- Separates the electrical bay of a wire saw from the winding room, which has mist and moving wire, and carries the electrical gear.
- Datum: floor and machine middle; the wall stands upright.
- Frame: two cross tubes, 40 mm square, centred at z = 300 and 1,818. The bed's top is at z = 280, the cabinet's at 1,840.
- Bay cover: its flanges begin at x = ±588.
- Gear: about 80 kg, its centre at most 110 mm off the wall. Its backplate is screwed to two flat bars, 25 x 10 mm, welded across the wall at z = 335 and 1,285.
- Cable bars: two upright steel angles, 25 x 25 x 2 mm, welded to the winding side at x = ±548, from z = 400 to 1,740.
- Motor cables: four M16 glands at x = ±35 and ±115, z = 985; eight M20 glands 132 mm apart, centred, at z = 1,338.
- Thin cables: two snap-in entry plates for cut-outs of 112 x 36 mm, at x = ±65, z = 372.
- Fan: 156 mm port, screws on a 138 mm square, at x = 0, z = 1,600. It blows into a vented box, which a ceiling at z = 1,367 parts from the bay below.
- 40 a year.

Every cable that crosses this wall does so through a bought seal, so the wall can be one flat, laser-cut sheet with all its holes placed in a single program. It is 2 mm DC01, painted, 1,174 x 1,560 mm. That leaves 1 mm to each flange of the bay's cover.

The gear's weight goes into the frame through eight M5 screws, four in each cross tube. Each carries 785/8 = 98 N in shear. The overhang pulls the upper row with 785 x 110/1,518 = 57 N in all. Both are small for M5. The sheet itself is softer: the overhang's 785 x 0.11 = 86 N m would bow it by some 30 mm between the cross tubes. The two upright angles add 2 x 5,800 mm⁴ to its own 780 mm⁴, which brings the bow down to about 2 mm, so the edges are left unbent.

Gland holes are 0.3 mm over thread size, and their toothed nuts bond the cable screens to the wall. The fan's port is 156 mm across, with four 4.5 mm screw holes.

CAD program (OpenSCAD, mm):

```openscad
// Bay wall.

$fn = 96;

SIDES = [-1, 1];  // left, right
SKIN = 2;
CABINET_Z = 1840;
BED_TOP = 280;
TUBE = 40;
FRAME_TOP = CABINET_Z - SKIN;
WALL_SCREW_X = [-330, -110, 110, 330];
BAY_FLANGE_X = 588;
REAR_MEMBER_Z = [BED_TOP + TUBE / 2, FRAME_TOP - TUBE / 2];
CABINET_FAN = [160, 62, 156, 138];  // square, depth, port, hole pitch
CABINET_FAN_Z = 1600;
GLAND_Z = [985, 1338];
GLAND_THREAD = [16, 20];
ENTRY_PLATE = [112, 36];
ENTRY_PLATE_X = 65;
ENTRY_PLATE_Z = 372;
ENTRY_PLATE_R = 2;
DRIVE_3000_X = [for (i = [0:7]) 132 * (i - 3.5)];
DRIVE_750_X = [for (s = SIDES) s * 115];
DRIVE_400_X = [for (s = SIDES) -s * 35];
GLAND_X = [concat(DRIVE_750_X, DRIVE_400_X), DRIVE_3000_X];  // lower, upper
CLEAR_4 = 4.5;
CLEAR_5 = 5.5;


function corners_of(u, v) = [for (a = SIDES, b = SIDES) [a * u / 2, b * v / 2]];

function cabinet_fan_screws() =
    [for (p = corners_of(CABINET_FAN[3], CABINET_FAN[3])) p + [0, CABINET_FAN_Z]];

function bay_wall_screws() = [for (x = WALL_SCREW_X, z = REAR_MEMBER_Z) [x, z]];


module drill(d, at) {
    for (p = at) translate(p) circle(d = d);
}

module oblong(w, h, radius) {
    offset(r = radius) square([w - 2 * radius, h - 2 * radius], center = true);
}

// The wall's face, x across and z up
module wall_profile() {
    difference() {
        translate([1 - BAY_FLANGE_X, BED_TOP])
            square([2 * (BAY_FLANGE_X - 1), CABINET_Z - BED_TOP]);
        drill(CLEAR_5, bay_wall_screws());
        drill(CABINET_FAN[2], [[0, CABINET_FAN_Z]], $fn = 192);
        drill(CLEAR_4, cabinet_fan_screws());
        for (upper = [0, 1])
            drill(GLAND_THREAD[upper] + 0.3, [for (x = GLAND_X[upper]) [x, GLAND_Z[upper]]]);
        for (s = SIDES)
            translate([s * ENTRY_PLATE_X, ENTRY_PLATE_Z])
                oblong(ENTRY_PLATE[0], ENTRY_PLATE[1], ENTRY_PLATE_R);
    }
}

module wall() {
    translate([0, SKIN, 0])
        rotate([90, 0, 0])
            linear_extrude(height = SKIN)
                wall_profile();
}

wall();
```
